One piece has to carry a motor's stator, rotor bearings and driver board inside a joint. It takes 0.9 N·m of motor reaction and leads the heat out.

Zero is a shoulder in the aluminium sleeve, rearward positive. The sleeve's bore is 41.6 mm before it, 42.4 behind.
- Stator: -12.2 to -2.2, bore 14 mm with a flat 6.44 mm off the axis. Its winding stands 1.7 mm further back.
- Two bearings, 4 × 9 × 4 mm, between -13.2 and -3.5, 1.7 mm apart.
- Rotor disc in front, at -14.4.
- Magnet holder on the shaft, 8 mm, from -1.9.
- Stator's terminal header, 19.8 × 3.8 mm, 11.5 mm off the axis, passing rearward. Seen from the rear, it lies a quarter turn anticlockwise from the flat, its long sides square to the flat.
- Board: 40 mm across, front face at 4.8, chips facing forward. Four fixing points on 34.6 mm, one of them in line with the header; the one opposite holds a 2 mm pin that also locates the cap.
- Cap at 7.2.

1,500 a year.

A tube and a rim on one thin web do all of it. The tube is 13.96 mm outside, for the stator, and 9.02 mm inside, for the bonded bearings. A flat at 6.4 mm keys the stator and leaves at least 1.6 mm of wall. A 17 mm step, 2.2 mm high, stops the stator and keeps its winding off the web.

The 42.38 mm rim is bonded against the sleeve's shoulder. The bond takes the motor's reaction, and the heat leaves by the same way, which is why the part is 6061.

The 1.6 mm web has a 20 × 4 mm slot for the header. Behind it the board rests on bosses in a 40.2 mm recess. Pockets 3.2 mm deep between the bosses give its chips room. Three bosses are threaded M2, and the fourth is reamed for the pin.

Rim and bearing seat are turned in one chucking, so that the rotor runs true to the sleeve. Flat, slot and pockets are milled.

The part in build123d (millimetres):

```python
"""Bulkhead.

z runs rearward from the tube's front end. The brief's zero, the sleeve's shoulder, is at z = 14.
"""

import math
from collections import namedtuple
from build123d import *

SLIP = 0.04  # comes off a spigot
BOND = 0.02  # play for retaining compound
LEAD_IN = 0.3
EDGE = 0.15
M2 = 2
FRONT_RING_L = 3.5
FRONT_SLEEVE_L = 23.5
CAP_SEAT = 42.4
Keys = namedtuple("Keys", "d length proud count angle")  # m6 pins; this part holds one, and only its diameter d counts here
REAR_KEYS = Keys(2, 8, 1.5, 2, 90)
REAM_STOCK = 0.1
REAM_ROOM = 0.5
MIDDLE_SPIGOT = 4.8
MIDDLE_RECESS = 3.8
CARRIER_BEARING = CARRIER_BORE, CARRIER_RING_D, CARRIER_W, CARRIER_LAND, CARRIER_LIP = 12, 18, 4, 13.6, 16.6  # 6701
SMALL_BEARING = SMALL_BORE, SMALL_D, SMALL_W, SMALL_LAND, SMALL_LIP = 4, 9, 4, 5.6, 7.8  # 684
SMALL_SEAT = SMALL_D + BOND
INPUT_FACE = 4
INPUT_SUN_L = 5
SHIM_T = 0.2
END_PLAY = 0.1
PLANET_SIDE = SHIM_T + END_PLAY
INPUT_POST = INPUT_FACE + 2 * PLANET_SIDE
CARRIER_PLATE = 2.5
CARRIER_NECK = 1.4
STATOR_L = 10
STATOR_BORE = 14
STATOR_FLAT = 6.4
YOKE_BAND = 2.9
HUB_BOSS = 3.2
HUB_RIM = 0.8
TUBE_LIP = 0.8
SPACER_L = 1.7
ROTOR_SPLINE_L = 5.9
STATOR_STOP_D, STATOR_STOP, BULKHEAD_WEB, BULKHEAD_POCKET, CLIP_ROOM_D = 17, 2.2, 1.6, 3.2, 9.6
BULKHEAD_BEVEL = 0.2
BOARD_D, BOARD_T, BOARD_PCD, BOARD_BOSSES = 40, 1.6, 34.6, 4  # three bosses take screws, the fourth a key pin
BOARD_RECESS_D, BOARD_CLEAR = BOARD_D + 0.2, 0.8  # the cap stands clear of the board
BOARD_KEY_HOLE = 3.6
POCKET_D, BAY_W, BAY_ARC = 29.6, 7, 48  # a turned pocket, and a milled bay between each two bosses
MOTOR_PLUG_Y = 11.5
PLUG_L = 20
PLUG_W = 4
X_FRONT_SLEEVE = FRONT_RING_L
X_MIDDLE_RIM = X_FRONT_SLEEVE + FRONT_SLEEVE_L
X_MIDDLE = X_MIDDLE_RIM - MIDDLE_SPIGOT
X_CARRIER_BEARING = X_MIDDLE + MIDDLE_RECESS
X_CARRIER_PLATE = X_CARRIER_BEARING + CARRIER_W + CARRIER_NECK
X_INPUT_CAGE = X_CARRIER_PLATE + CARRIER_PLATE
X_SHAFT = X_INPUT_CAGE + (INPUT_POST - INPUT_SUN_L) / 2
X_HUB = X_SHAFT + INPUT_SUN_L
X_YOKE = X_HUB + HUB_BOSS + HUB_RIM
X_STATOR = X_YOKE + YOKE_BAND
X_ROTOR_BEARING = X_HUB + ROTOR_SPLINE_L
X_BULKHEAD = X_ROTOR_BEARING - TUBE_LIP
X_WAVE_WASHER = X_ROTOR_BEARING + 2 * SMALL_W + SPACER_L
X_WEB = X_STATOR + STATOR_L + STATOR_STOP
X_BOARD = X_WEB + BULKHEAD_WEB + BULKHEAD_POCKET
X_BOARD_TOP = X_BOARD + BOARD_T
X_CAP = X_BOARD_TOP + BOARD_CLEAR
WEB_FRONT, BOARD_SEAT, BULKHEAD_L = X_WEB - X_BULKHEAD, X_BOARD - X_BULKHEAD, X_CAP - END_PLAY - X_BULKHEAD
TUBE_L, WEB_REAR = WEB_FRONT - STATOR_STOP, WEB_FRONT + BULKHEAD_WEB
TUBE_SEAT_END = X_WAVE_WASHER - X_BULKHEAD
BULKHEAD = (
    [(STATOR_BORE - SLIP, 0, LEAD_IN), (STATOR_BORE - SLIP, TUBE_L), (STATOR_STOP_D, TUBE_L), (STATOR_STOP_D, WEB_FRONT),
     (CAP_SEAT - BOND, WEB_FRONT, BULKHEAD_BEVEL), (CAP_SEAT - BOND, BULKHEAD_L, EDGE)],
    [(SMALL_LIP, 0, EDGE), (SMALL_LIP, TUBE_LIP), (SMALL_SEAT, TUBE_LIP), (SMALL_SEAT, TUBE_SEAT_END),
     (CLIP_ROOM_D, TUBE_SEAT_END + LEAD_IN), (CLIP_ROOM_D, WEB_REAR, LEAD_IN), (POCKET_D, WEB_REAR), (POCKET_D, BOARD_SEAT),
     (BOARD_RECESS_D, BOARD_SEAT), (BOARD_RECESS_D, BULKHEAD_L, LEAD_IN)])


def polar(radius, angle):
    return radius * math.cos(math.radians(angle)), radius * math.sin(math.radians(angle))


def spaced(count, first=0):
    return [first + k * 360 / count for k in range(count)]


def bolt_circle(diameter, count, first=0):
    return [polar(diameter / 2, angle) for angle in spaced(count, first)]


def from_rear(points, z):
    return [Location((x, y, z)) for x, y in points]


def chamfered(outline):
    """Outside and inside as points (radius, z), with the chamfers cut."""
    outside, inside = outline
    loop = outside + inside[::-1]
    spots = [Vector(corner[0] / 2, corner[1]) for corner in loop]
    sides = [], []
    for k, (corner, spot) in enumerate(zip(loop, spots)):
        neighbours = spots[k - 1], spots[(k + 1) % len(loop)]
        cut = [spot + (other - spot).normalized() * corner[2] for other in neighbours] if corner[2:] else [spot]
        sides[k >= len(outside)].extend((p.X, p.Y) for p in cut)
    return sides[0], sides[1][::-1]


def half_section(outline):
    outside, inside = chamfered(outline)
    with BuildSketch(Plane.XZ) as section:
        Polygon(*outside, *inside[::-1], align=None)
    return section.sketch


def bays(z):
    """Room for the board's parts between its screw bosses."""
    with BuildSketch(Plane.XY.offset(z)) as room:
        for angle in spaced(BOARD_BOSSES, 180 / BOARD_BOSSES):
            with BuildLine(mode=Mode.PRIVATE):
                middle = CenterArc((0, 0), POCKET_D / 2, angle - BAY_ARC / 2, BAY_ARC)
            SlotArc(middle, BAY_W)
    return room.sketch


def bevelled_hole(diameter, depth, bevel=EDGE):
    CounterSinkHole(diameter / 2, diameter / 2 + bevel, depth, 90)


def key_hole(keys, depth, play=0):
    """Reamed to this depth, in a drilled hole that goes a little further."""
    bevelled_hole(keys.d + play, depth)
    Hole((keys.d - REAM_STOCK) / 2, depth + REAM_ROOM)


*BOARD_SCREW_PLACES, BOARD_KEY_PLACE = BOSS_PLACES = bolt_circle(BOARD_PCD, BOARD_BOSSES)

with BuildPart() as bulkhead:
    revolve(half_section(BULKHEAD), Axis.Z)
    with Locations((STATOR_FLAT, 0, 0)):  # the flat that keys the stator
        Box(STATOR_BORE, STATOR_BORE, TUBE_L, align=(Align.MIN, Align.CENTER, Align.MIN), mode=Mode.SUBTRACT)
    extrude(bays(WEB_REAR), BULKHEAD_POCKET, mode=Mode.SUBTRACT)
    with BuildSketch(Plane.XY.offset(WEB_FRONT)):
        with Locations((0, MOTOR_PLUG_Y)):
            SlotOverall(PLUG_L, PLUG_W)
    extrude(amount=BULKHEAD_WEB, mode=Mode.SUBTRACT)
    with Locations(from_rear(BOARD_SCREW_PLACES, BOARD_SEAT)):
        Hole(M2 / 2)
    with Locations(from_rear([BOARD_KEY_PLACE], BOARD_SEAT)):
        key_hole(REAR_KEYS, BOARD_KEY_HOLE)

result = bulkhead.part
```
